- Keeps splashed rinse water away from a spindle's lip seal, without touching the housing.
- Datum: stop shoulder on the turning sleeve, positive rearward.
- Sleeve: 45.5 mm seat, 7 mm long, knurled over its last 4 mm; the stop is 48 mm across.
- Fixed housing: a raised collar, 52 mm inside and 57 mm outside, stands from 8 mm forward to 3.5 mm. Round it is a moat with a 65 mm outer wall and its floor at 8 mm. The moat drains downward.
- Runs at 1,500 rpm both ways; must not slip when warm.
- Radial gaps of about 0.5 mm and end gaps of about 1 mm are wanted.
- Load: its own spin and splashing water, no acids.
- 150 needed each year.

If this ring ever touches the housing, it should not score it. Acetal meets that and takes up little water. At 150 a year it is turned from bar; a mould would not pay.

The section is a hood: a 2.5 mm web with a hub and a skirt behind it. The hub is 51 mm outside and the skirt 58 mm inside, so each clears the fixed collar by 0.5 mm. The skirt's 64 mm outside leaves the same gap to the moat wall. Water has to turn round the collar's edge to get in, over an overlap of 3.5 mm.

The ring is 7 mm long, which leaves 1 mm to the moat floor, and 1 mm between web and collar.

The bore is 45.42 mm, a press of 0.08 mm. Warm acetal outgrows that, so the knurl on the seat keeps it from slipping.

The part in OpenSCAD (millimetres):

```openscad
// Labyrinth ring.

$fn = 180;
eps = 0.01;

LEAD_IN = 0.5;
EDGE = 0.3;
RING_SEAT_D = 45.5;
RING_L = 7;
RING_WEB = 2.5;
RING_HUB_D = 51;
RING_SKIRT_ID = 58;
RING_D = 64;
RING_PRESS = 0.08;

// Half section of a plain ring, with its front and rear edges chamfered
module half_section(bore, outside, length, front, rear) {
    ri = bore / 2;
    ro = outside / 2;
    polygon([
        [ri + front, 0], [ro - front, 0],
        [ro, front], [ro, length - rear],
        [ro - rear, length], [ri + rear, length],
        [ri, length - rear], [ri, front]
    ]);
}

module ring_section(bore, outside, start, length) {
    translate([bore / 2, start])
        square([(outside - bore) / 2, length]);
}

module ring() {
    rotate_extrude()
        difference() {
            half_section(RING_SEAT_D - RING_PRESS, RING_D, RING_L, LEAD_IN, EDGE);
            // hood over the boss's collar
            ring_section(RING_HUB_D, RING_SKIRT_ID, RING_WEB, RING_L - RING_WEB + eps);
        }
}

ring();
```
